Design the rib that closes the inner end of a removable wing panel. Datum: a point on the chord line, 286 mm behind the leading edge.

The chord is 577 mm. The outside of the section rises 52 above the chord line at 33% of the chord and falls 18 below it at 22%. The skins are 0.3 mm thick and bonded to the rib's edge.

Through it pass:
- the joiner's socket, 32 mm across, bonded in, 52.3 ahead and 11.9 up
- a 10 mm locating tube, sliding, 103.8 behind and 11.2 up
- a 24 x 12 mm connector, bonded in, 29.7 behind and 15.7 up, turned 1.2 degrees to lie level with the fuselage.

A 3 mm spar butts against the outer face 26 ahead of the datum. At 3 g the socket presses on the rib with 610 N, shared with a 6 mm block glued just outboard. Make 120 a year.

The rib is a flat profile with accurate holes, so it is laser-cut from 3 mm plywood. Its edge follows the skins, less the glue line, and it stops 20 mm short of the trailing edge.

Loads come in near the middle, so the rib stays solid from 84 ahead of the datum to 50 behind. That holds the socket, the spar's end and the connector. Even if the rib took all 610 N alone, the socket would press on 32 x 3 mm with 6.4 MPa, and the block shares it.

Outside that zone four windows save weight. They follow both skins and leave a 7 mm rim to bond to. The last two stop at 88 and 120 behind the datum, which leaves over 10 mm of wood on each side of the locating tube.

The socket's hole is 32.4, which leaves 0.2 all round for glue. The tube's is 10.4, so the tube slides freely.

CAD program (CadQuery, mm):

```python
"""Wing root rib. x = 0 is the root rib. It and the last rib stop 20 short of the trailing edge; the others end at the rear spar."""

import math
import cadquery as cq

SKIN_WALL = 0.28
GLUE = 0.12
PLY = 3
ROOT_X, WING_Z, INCIDENCE, DROOP, WING_LENGTH = 137, 87, 1.2, 1.2, 1532
ROOT_LE, ROOT_TE, LE_SWEEP, TE_SWEEP = -286, 291, 6.4, 2
EDGE = 1.4  # EDGE: half the thickness of a trailing edge
WING_SIDES = {1: (0.33, 52, 41, 14), -1: (0.22, 18, 14, 4)}  # place of the crest, its height at root and tip, height at the hinge
FLAP_CHORD = 64
JOINER_AT = (-52, 100)
SOCKET_D = 32
LOCATOR_AT = (104, 96)
LOCATOR_D = 10
CONNECTOR_AT, CONNECTOR = (30, 102), (24, 12)
BOTH = (1, -1)

WING = (
    cq.Location((ROOT_X, 0, WING_Z))
    * cq.Location((0, 0, 0), (0, 1, 0), DROOP)
    * cq.Location((0, 0, 0), (1, 0, 0), -INCIDENCE)
)


def tan(degrees):
    return math.tan(math.radians(degrees))


def stations(first, last, count):
    return [first + (last - first) * k / count for k in range(count + 1)]


def foil_curve(x, side, inset=SKIN_WALL + GLUE):
    """One side of an aerofoil: an elliptic nose to the crest, a curve down to the hinge line, and straight on to the trailing edge."""
    crest_at, root, tip, hinge = WING_SIDES[side]
    lead, trail = ROOT_LE + x * tan(LE_SWEEP), ROOT_TE + x * tan(TE_SWEEP)
    crest = root + (tip - root) * x / WING_LENGTH
    top, joint = lead + crest_at * (trail - lead), trail - FLAP_CHORD
    lead, trail, crest, hinge, edge = lead + inset, trail - inset, crest - inset, hinge - inset, EDGE - inset
    fall = (edge - hinge) / (trail - joint)
    points = [(top - (top - lead) * math.cos(t), crest * math.sin(t)) for t in stations(0, math.pi / 2, 8)]
    points += [
        (top + (joint - top) * t, crest + (hinge - crest) * t * t * (3 - 2 * t) + fall * (joint - top) * t * t * (t - 1))
        for t in stations(0, 1, 6)[1:]
    ]
    points += [(joint + (trail - joint) * t, hinge + (edge - hinge) * t) for t in (0.5, 1)]
    ways = [
        cq.Vector(0, side * crest * math.pi / 16, 0),
        cq.Vector(1, side * fall, 0) * ((trail - joint) / 2),
    ]
    return cq.Edge.makeSpline(
        [cq.Vector(y, side * z, 0) for y, z in points],
        tangents=ways,
        parameters=list(range(len(points))),
        scale=False,
    )


def height_at(curve, y):
    """The height of a curve that runs from nose to tail, at a place along the chord."""
    low, high = 0.0, 1.0
    for _ in range(22):
        mid = (low + high) / 2
        low, high = (mid, high) if curve.positionAt(mid).x < y else (low, mid)
    return curve.positionAt(mid).y


def rib_outline(x):
    top, bottom = (foil_curve(x, side) for side in BOTH)
    return cq.Wire.assembleEdges([top, cq.Edge.makeLine(top.endPoint(), bottom.endPoint()), bottom])


def rib_window(x, first, last, rim=7):
    """A lightening hole that follows both skins."""
    edges = []
    for side in BOTH:
        skin = foil_curve(x, side)
        edges.append(
            cq.Edge.makeSpline([cq.Vector(y, height_at(skin, y) - side * rim, 0) for y in stations(first, last, 4)])
        )
    top, bottom = edges
    return cq.Wire.assembleEdges(
        [
            top,
            cq.Edge.makeLine(top.endPoint(), bottom.endPoint()),
            bottom,
            cq.Edge.makeLine(bottom.startPoint(), top.startPoint()),
        ]
    )


def in_wing(x, at):
    """Where a line across the fuselage meets the wing's section at x (y, z)."""
    return (WING.inverse * cq.Location((ROOT_X + x, *at))).toTuple()[0][1:]


x = 0
end = ROOT_TE - 20
bays = [(ROOT_LE + 22, -180), (-172, -84), (50, 88), (120, 225)]

sketch = (
    cq.Sketch()
    .face(rib_outline(x + PLY))
    .push([(end + 100, 0)])
    .rect(200, 200, mode="s")
    .reset()
    # The holes for joiner, locating tube and connector
    .push([in_wing(PLY / 2, JOINER_AT)])
    .circle(SOCKET_D / 2 + 0.2, mode="s")
    .reset()
    .push([in_wing(PLY / 2, LOCATOR_AT)])
    .circle(LOCATOR_D / 2 + 0.2, mode="s")
    .reset()
    .push([in_wing(PLY / 2, CONNECTOR_AT)])
    .rect(CONNECTOR[0] + 0.2, CONNECTOR[1] + 0.4, angle=INCIDENCE, mode="s")
    .reset()
)
for bay in bays:
    sketch = sketch.face(rib_window(x, *bay), mode="s")
sketch = sketch.clean()

result = cq.Workplane("XY").placeSketch(sketch).extrude(PLY)
```
